- Carries a laser scanner at the front of a robot, on two posts that hang from a deck above.
- Datum: the posts' front faces, the robot's centre line, and the scanner's seat.
- Scanner: 61 mm wide. It reaches from 12 mm behind the datum to 57 mm ahead, and its housing is 34.5 mm high. On this stands its head, 75 mm across and centred 19 mm ahead, which rises through an 80 mm hole in the deck to 63.5 mm above the seat. M3 threads in its base are 14 and 44 mm ahead, 22 mm to each side.
- Deck: its underside is 35.5 mm above the seat.
- Posts: 25 mm wide, centred 48.5 mm to each side, with M3 threads 6.5 and 24.5 mm up. The screws come from the front.
- Two light brackets hang from the scanner's screws below. All told it carries less than 0.5 kg.
- The scanner must come out forward with its cradle, once both have dropped at least 28 mm to bring the head clear of the deck. The battery below is taken out first.
- 300 a year, dry indoor use.

Half a kilogram asks for stiffness, not strength, so folds do the work. The cradle is a trough of 1.5 mm DC01 steel, 72 mm wide, cut and folded from one blank. Its side walls are 33 mm high overall. They stiffen the floor against nodding, and stop 4 mm short of the deck. Inside they leave 4 mm on each side of the scanner.

At the rear each wall turns outward into a flange that lies on a post's front face. Two screws on each flange, 18 mm apart in height, take the overhang: 5 N acting about 30 mm ahead pulls each upper screw with only some 4 N. All four are driven from the front, so cradle and scanner come away together, first down and then forward.

The flange holes are 4 mm for M3, since four folds lie between them. The four holes under the scanner lie in one flat floor and stay at 3.4 mm. The walls' front top corners are cut off by 17 mm. Powder coating finishes it.

The part in CadQuery (millimetres):

```python
"""Lidar cradle.

x runs forward from the robot's middle: the posts' front faces lie at x = 138. z = 0 is the underside of the
cradle's floor, so the scanner's seat is z = 1.5. CRADLE_Z and CRADLE_SCREWS_Z are heights above the ground.
"""

import cadquery as cq

SIDES = (-1, 1)
THIN = 1.5
CLEAR = {3: 3.4, 4: 4.5, 5: 5.5}  # clearance holes
WIDE = {3: 4, 4: 5.2, 5: 6.5}  # where folds or welds lie between the screws
FRONT_X = 138
FRONT_Y = 48.5
LIDAR_SCREWS_X = (152, 182)
LIDAR_SCREW_Y = 22
CRADLE_Z, CRADLE_W, CRADLE_H, CRADLE_X1, CRADLE_CHAMFER, CRADLE_SCREWS_Z = 221, 72, 33, 194, 17, (229, 247)

LIDAR_SCREWS = [(x, s * LIDAR_SCREW_Y) for x in LIDAR_SCREWS_X for s in SIDES]

half, fold = CRADLE_W / 2, 2 * THIN

# floor and side walls
x0 = FRONT_X + fold + 0.5
inside = (
    cq.Workplane("XY", origin=(x0 - 1, 0, THIN))
    .box(CRADLE_X1 - x0 + 2, CRADLE_W - 2 * THIN, CRADLE_H, centered=(False, True, False))
    .edges("|X and <Z")
    .fillet(THIN)
)
cradle = (
    cq.Workplane("XY", origin=(x0, 0, 0))
    .box(CRADLE_X1 - x0, CRADLE_W, CRADLE_H, centered=(False, True, False))
    .edges("|X and <Z")
    .fillet(2 * THIN)
    .cut(inside)
)

# flanges on the front posts
z0 = fold + 0.5
inside = (
    cq.Workplane("XY", origin=(FRONT_X + THIN, half, z0 - 1))
    .box(20, 40, CRADLE_H, centered=False)
    .edges("|Z and <X and <Y")
    .fillet(THIN)
)
screws = (
    cq.Workplane("YZ", origin=(FRONT_X - 1, 0, 0))
    .pushPoints([(FRONT_Y, z - CRADLE_Z) for z in CRADLE_SCREWS_Z])
    .circle(WIDE[3] / 2)
    .extrude(THIN + 2)
)
flange = (
    cq.Workplane("XY", origin=(FRONT_X, half - THIN, z0))
    .box(10, FRONT_Y + 10 - (half - THIN), CRADLE_H - z0, centered=False)
    .edges("|Z and <X and <Y")
    .fillet(2 * THIN)
    .cut(inside)
    .cut(screws)
)
cradle = cradle.union(flange).union(flange.mirror("XZ"))

corner = (
    cq.Workplane("XZ")
    .polyline([(CRADLE_X1, CRADLE_H), (CRADLE_X1 - CRADLE_CHAMFER, CRADLE_H), (CRADLE_X1, CRADLE_H - CRADLE_CHAMFER)])
    .close()
    .extrude(CRADLE_W, both=True)
)
lidar_holes = (
    cq.Workplane("XY", origin=(0, 0, -1))
    .pushPoints(LIDAR_SCREWS)
    .circle(CLEAR[3] / 2)
    .extrude(THIN + 2)
)

result = cradle.cut(corner).cut(lidar_holes)
```
